Three times in every robot vacuum, in two wheel drives and one brush drive, a compound gear turns freely on a fixed 3 mm steel pin and passes on the motor's torque. Measured along the pin from the gear's output end, the motor's pinion (12 teeth, module 0.5, 15 mm away) covers 3 to 10 mm, and the driven gear (module 0.6) covers up to 4.3 mm with 42 teeth at 16.8 mm in the wheels, or up to 5 mm with 28 teeth at 12.6 mm in the brushes; the housings leave room from −0.2 to 10.2 mm. The output teeth see up to 24 N and the gear turns at up to 2,400 rpm, in closed cases; the total is 600,000 a year.

The centre distances fix the teeth. The input needs 2 × 15 / 0.5 − 12 = 48. The output needs 2 × 16.8 / 0.6 − 42 = 14, and the brush drive gives the same count.

I mould both in one piece of acetal, which runs on a steel pin without a bush. At this number a pin-gated mould makes finished teeth.

The 14-tooth part is 6 mm long, so the large wheel starts clear of the 5 mm wide driven gear. In the wheel drive 4.3 mm of it engage, and 24 N there gives 24 / (4.3 × 0.6 × 0.28) = 33 MPa at peak load, acceptable for short peaks. The 48-tooth wheel is 4 mm wide. A ring recess 2 mm deep thins its web, so that it shrinks evenly and stays round. The bore is 3.15 mm, for free running.

The part in FreeCAD (millimetres):

```python
"""First gear."""

import math
import FreeCAD as App
import Part
from FreeCAD import Vector

FIRST_Z = (48, 14)
MODULES = (0.5, 0.6, 0.8)


def polar(r, angle):
    return Vector(r * math.cos(math.radians(angle)), r * math.sin(math.radians(angle)), 0)


def gear(module, teeth, thin=0.1, tip=1.0, root=1.25):
    """Involute teeth of 20 degrees, the first on +x. thin: backlash, in modules."""
    pitch, outer, inner = module * teeth / 2, module * (teeth / 2 + tip), module * (teeth / 2 - root)
    base = pitch * math.cos(math.radians(20))
    roll = lambda r: math.tan(math.acos(base / r)) - math.acos(base / r)
    half = lambda r: math.degrees((math.pi / 2 - thin) / teeth + roll(pitch) - roll(max(r, base)))
    foot, edges = max(base, inner) if base > inner + 0.05 else inner, []
    flank = (foot, (foot + outer) / 2, outer)
    for k in range(teeth):
        at = lambda r, side, n=k: polar(r, 360 * n / teeth + side * half(r))
        if foot > inner:
            edges.append(Part.makeLine(at(inner, -1), at(foot, -1)))
        edges.append(Part.Arc(*(at(r, -1) for r in flank)).toShape())
        edges.append(Part.makeLine(at(outer, -1), at(outer, 1)))
        edges.append(Part.Arc(*(at(r, 1) for r in reversed(flank))).toShape())
        if foot > inner:
            edges.append(Part.makeLine(at(foot, 1), at(inner, 1)))
        edges.append(Part.makeLine(at(inner, 1), at(inner, -1, k + 1)))
    return Part.Face(Part.Wire(edges))


def prism(outline, start, end):
    return outline.translated(Vector(0, 0, start)).extrude(Vector(0, 0, end - start))


part = prism(gear(MODULES[1], FIRST_Z[1]), 0, 6)
part = part.fuse(prism(gear(MODULES[0], FIRST_Z[0]), 6, 10)).removeSplitter()

pocket = Part.makeCylinder(19 / 2, 2, Vector(0, 0, 8)).cut(Part.makeCylinder(7 / 2, 2, Vector(0, 0, 8)))
part = part.cut(pocket)
part = part.cut(Part.makeCylinder(3.15 / 2, 10))

result = part
Part.show(result)
```
